The hollow base of a painting robot is closed from below by a round plate, and the air inside is held at 0.085 bar above the booth so that no solvent vapour gets in. This part seals that joint.

- Measured from the centre: the opening in the base has a diameter of 320 mm, the closing plate is 380 mm across, and the recess it lies in is 382 mm.
- Eight M6 screws pass through the joint on a 354 mm circle, evenly spaced, the first at 22.5°.
- Between the faces there is to be 1 mm once the screws are tight.
- Paint thinner may reach it from outside.
- We need 200 a year, plus spares for dealers.

Hydrocarbon thinner rules out cheaper rubbers, so this is a flat ring of FKM. Thinners rich in ketones or esters must be kept off it. It is cut from sheet by water jet, which needs no die. It must not be laser-cut: burnt FKM gives off hydrogen fluoride, which is poisonous.

The sheet is 1.2 mm thick, and a 1 mm joint would squeeze it by 0.2 mm, or 17%. The screws can't do that. Rubber keeps its volume, so the band, 28 mm wide, would have to spread to about 34 mm, and the faces on both sides grip it. Eight M6 screws at about 8 kN each press on its 307 cm² with about 2 MPa, under which so wide and thin a band gives by a few hundredths of a millimetre at most. The joint stays near 1.2 mm, so the 1 mm is missed. The sheet must be 1 mm thick: `GASKET_T = 1`.

Against only 0.085 bar a light touch seals, but the plate is 3 mm sheet steel and the screws stand 135 mm apart. The first joint must be tested for leaks midway between them.

The outside is 380 mm, level with the plate. The inside is 324 mm, so the edge starts 2 mm back from the opening. That gives a band 28 mm wide. Squeezed so little, it doesn't bulge into the opening. Eight holes of 6.6 mm clear the M6 screws and leave about 10 mm of rubber outside them and 12 mm inside, so the seal runs unbroken past each screw.

The model, in CadQuery:

```python
"""Floor gasket."""

import math
import cadquery as cq

CLEAR = {3: 3.4, 4: 4.5, 5: 5.5, 6: 6.6, 8: 9, 10: 11, 12: 13.5, 16: 17.5, 20: 22}


def polar(r, n, start=0, about=(0, 0)):
    return at_angles(r, [start + 360 * k / n for k in range(n)], about)


def at_angles(r, angles, about=(0, 0)):
    return [(about[0] + r * math.cos(math.radians(a)), about[1] + r * math.sin(math.radians(a))) for a in angles]


GASKET_T = 1.2
FLOOR_OPENING = 160
FLOOR_PLATE_R = 190
FLOOR_SPOTS = polar(177, 8, 22.5)

result = (
    cq.Workplane("XY")
    .circle(FLOOR_PLATE_R)
    .circle(FLOOR_OPENING + 2)
    .pushPoints(FLOOR_SPOTS)
    .circle(CLEAR[6] / 2)
    .extrude(GASKET_T)
)
```
